A gas strut presses each drive wheel of a mobile robot base onto the floor. This part anchors the strut's upper end to the chassis.

Datum: y runs rearward from the wheel axle, z up from the top of the chassis, x outward from the face that the strut's pin bears on.

- Pin: a 10 mm shoulder screw along x at y 70, z 89, with an M8 thread 13 mm long. The strut's eye is 24 mm wide and centred at x −12.5.
- Chassis: 15 mm steel plate, cut away for the wheel ahead of y 88.
- Room: a battery stands at x −5 from y 110 rearward; a cover lies at z 125; the plate is free back to y 190.
- Wheel: 160 mm across, from x 4.5 to x 49.5; its axle lies 60 mm below the top of the chassis, and can rise 15 mm.
- Load: 560 N upward at the pin, when the strut is locked and half the robot's weight stands on one wheel.
- The same part should serve left and right.
- Dry indoor use; 400 a year.

The pin sits over the wheel's cut-out, 18 mm ahead of the nearest plate, so the post stands behind the opening and leans forward over it. It clears the raised wheel by over 20 mm. Its foot runs from y 92 to 170 and takes two M6 screws from above.

The push tries to lift the foot's front. At the front screw, 66 mm behind the pin, the moment is 560 × 0.066 = 37 N m. The foot is 18 mm high there, and the screw hole leaves 13.4 mm of its width: 51 MPa, low for 6061-T6. The eye's middle lies 22.5 mm beside the post's, so the load also twists the foot, by 560 × 0.0225 = 12.6 N m: about 9 MPa of shear. Against tipping over the foot's outer edge, 10 mm from the screws, these must hold 560 × 32.5 / 10 = 1.8 kN; each M6 screw is tightened to about 9 kN. Steel would only add weight.

The post is 20 mm thick, which gives the pin's 13 mm thread full hold. Its flat flank lies against the pin's shoulder and clears the battery by 5 mm. Both flanks are alike, so one part fits both sides.

The whole profile is milled from plate in one holding. A second finishes the other flank, and the foot is drilled in a jig. Anodising protects it.

CAD program (FreeCAD, mm):

```python
"""Strut post. Y runs rearward from the wheel axle, Z up from the floor, with the top of the chassis at 140; X counts from the post's middle."""

import FreeCAD as App
import Part
from FreeCAD import Vector

CLEARANCE = {2.5: 2.9, 3: 3.4, 4: 4.5, 5: 5.5, 6: 6.6, 8: 9, 10: 11}
CHASSIS_Z = 125
CHASSIS_T = 15
ARM_EYES = (20, 14)
SHOULDER_SCREWS = {16: (12, 18, 24, 11, 8), 10: (8, 13, 16, 7, 5)}
STRUT_PIN = 10
STRUT_Y = 70
STRUT_Z = (50, 229)
STRUT_POST_T, STRUT_FOOT, STRUT_SCREWS = 20, (92, 170, 18), (136, 160)  # the foot: from y, to y, height
FLOOR_Z = CHASSIS_Z + CHASSIS_T


def outline(corners, x):
    """A face square to X through corners (y, z). A third value is the radius that rounds the corner's edge later."""
    points = [Vector(x, corner[0], corner[1]) for corner in corners]
    return Part.Face(Part.makePolygon(points + points[:1]))


(front, rear, foot), top = STRUT_FOOT, STRUT_Z[1] + ARM_EYES[1]
shape = [(front, FLOOR_Z), (rear, FLOOR_Z), (rear, FLOOR_Z + foot, 3), (front + 28, FLOOR_Z + foot, 11), (STRUT_Y + 10, top, 12), (STRUT_Y - 20, top, 12)]
post = outline(shape, -STRUT_POST_T / 2).extrude(Vector(STRUT_POST_T, 0, 0))
for y, z, radius in [corner for corner in shape if len(corner) > 2]:
    edges = [e for e in post.Edges if e.CenterOfMass.distanceToPoint(Vector(0, y, z)) < 0.001]
    post = post.makeFillet(radius, edges)

holes = [Part.makeCylinder(SHOULDER_SCREWS[STRUT_PIN][0] / 2, STRUT_POST_T, Vector(-STRUT_POST_T / 2, STRUT_Y, STRUT_Z[1]), Vector(1, 0, 0))]
holes += [Part.makeCylinder(CLEARANCE[6] / 2, foot, Vector(0, y, FLOOR_Z)) for y in STRUT_SCREWS]
post = post.cut(holes)

result = post
Part.show(result)
```
